This part joins the left arm's sheet-metal housing to the shoulder link, and turns about the lifting axis.

Datum: that axis at the arm's mid-plane; y along the arm, z up with the arm level, x positive inboard.
- The link is 19 wide. Its tail sweeps a radius of 37 between this part's sides. Above the axis it stands upright, its front face 12.5 ahead of the axis, while the arm lifts from hanging to 56° above level.
- Two flanged ball bearings, 16 outside and 5 wide, with flanges 1.1 thick, stand 0.4 off the link.
- The housing is a channel 32 wide outside and 28 inside, from z = −10 to 15.5, starting at y = 55.5. It has 4.5 mm holes at y = 65 in the roof, and at y = 62.5, z = −4.5 and 7 in both sides.
- A 10 mm piston rod with a nut 11.5 across corners passes along the middle, its axis no higher than z = 0.
- Hanging, the arm rests on a 10 mm rubber sleeve at y = 28, z = 0, x = 10 to 15.
- A sensor cap on the outboard face has an M2.5 screw at y = 26, z = −2 and a peg at y = 18, z = 6.
- Inner bearing load: 196 N along the arm, 145 N upward.
- 5 a year.

Both bearings must share one axis, so I mill the fork from solid 7075-T6 and bore their seats in line, at 15.99 mm for a press fit.

The sides are 5 mm thick and stand 22 mm apart, which takes the link, two flanges and two shims. The gap runs to y = 50.5 and clears the link's tail by 13 mm. At full lift the link's front face passes the upper edge of the gap's end by only 2.9 mm, so the gap needs this depth. A channel 14 mm wide, open below and up to z = 6, lets rod and nut through.

From y = 55.5 a tenon fills the housing, with M4 threads behind its five holes. The outer faces stay flush with the sheet.

The inboard side has a round notch of 5.1 mm radius for the rubber sleeve, flared where the sleeve swings in. Only 9 mm of height stays above it, the weakest place. There 196 N × 9.5 mm and 145 N × 28 mm over 67 mm³ give about 90 MPa, so 7075 leaves a wide margin for knocks. Outboard, an M2.5 thread takes the cap's screw and a plain 2.5 mm hole its peg.

CAD program (OpenSCAD, mm):

```openscad
// Fork left.

$fn = 96;
eps = 0.01;

SIDES = [1, -1];
CORE_4 = 3.3;
CRANK = [0, -28];
BUFFER_D = 10;
ARM_W = 32;
ARM_Z = [-10, 15.5];
ARM_T = 2;
ARM_R = 2;
CHEEK_R = 12;
CHEEK_T = 5;
GAP_END = 50.5;
GAP_R = 3.5;
FORK_END = 55.5;
TENON_END = 70;
ROD_WAY_W = 14;
ROD_WAY_TOP = 6;
REST_R = BUFFER_D / 2 + 0.1;  // the hanging arm rests on the crank pin's buffer in a round notch of its inner cheek
REST_FLARE = 6;
SIDE_SCREW_Y = 62.5;
SIDE_SCREW_Z = [-4.5, 7];
SIDE_THREAD = 10.5;
TOP_SCREW_Y = 65;
BEARING_D = 16;
BEARING_SEAT = BEARING_D - 0.01;  // M7
LIFT_CAP_SCREW = [26, -2];
LIFT_CAP_PEG = [18, 6];

// A hole into the fork's side, at = [y, z].
module side_hole(side, at, d, depth) {
    translate([side * (ARM_W / 2 + eps), at[0], at[1]])
        rotate([0, -side * 90, 0])
            cylinder(d = d, h = depth + eps);
}

// A rectangle of half width x with its two top corners rounded.
module round_top(x, low, top, r) {
    hull() {
        translate([-x, low])
            square([2 * x, 1]);
        for (k = SIDES)
            translate([k * (x - r), top - r])
                circle(r);
    }
}

module fork_outline() {
    hull() {
        circle(CHEEK_R);
        polygon([[0, 0], [GAP_END, ARM_Z[0]], [GAP_END, ARM_Z[1]]]);
    }
    translate([GAP_END, ARM_Z[0]])
        square([TENON_END - GAP_END, ARM_Z[1] - ARM_Z[0]]);
}

module gap_outline() {
    round_top(ARM_W / 2 - CHEEK_T, -2 * CHEEK_R, GAP_END, GAP_R);
}

// The notch flares toward the lift axis, as the pin comes in on its circle.
module rest_outline() {
    y = -CRANK[1];
    top = CRANK[0] + BUFFER_D / 2;
    low = -CHEEK_R - 6;
    centre = [y, top - REST_R];
    hull() {
        translate(centre)
            circle(REST_R);
        polygon([[y - REST_R - REST_FLARE, low], [y + REST_R, low], centre]);
    }
}

module tenon_outline() {
    round_top(ARM_W / 2 - ARM_T - 0.05, ARM_Z[0] - eps, ARM_Z[1] - ARM_T, ARM_R + 0.5);
}

module fork_left() {
    difference() {
        rotate([90, 0, 90])
            linear_extrude(ARM_W, center = true)
                fork_outline();

        // shoulders around the tenon
        translate([0, TENON_END + eps, 0])
            rotate([90, 0, 0])
                linear_extrude(TENON_END - FORK_END + eps)
                    difference() {
                        square(2 * ARM_W, center = true);
                        tenon_outline();
                    }

        // gap between the cheeks
        linear_extrude(2 * ARM_W, center = true)
            gap_outline();

        // rod way
        translate([-ROD_WAY_W / 2, 0, -CHEEK_R])
            cube([ROD_WAY_W, TENON_END + eps, CHEEK_R + ROD_WAY_TOP]);

        // rest for the crank pin's buffer
        rotate([90, 0, 90])
            linear_extrude(ARM_W)
                rest_outline();

        // bearing seats
        side_hole(-1, [0, 0], BEARING_SEAT, ARM_W + eps);

        // top screw
        translate([0, TOP_SCREW_Y, 0])
            cylinder(d = 4, h = ARM_Z[1] + eps);

        // side screws
        for (z = SIDE_SCREW_Z, k = SIDES) {
            side_hole(k, [SIDE_SCREW_Y, z], 4, SIDE_THREAD);
            side_hole(k, [SIDE_SCREW_Y, z], CORE_4, SIDE_THREAD + 1.5);
        }

        // lift cap
        for (at = [LIFT_CAP_SCREW, LIFT_CAP_PEG])
            side_hole(-1, at, 2.5, CHEEK_T + eps);
    }
}

fork_left();
```
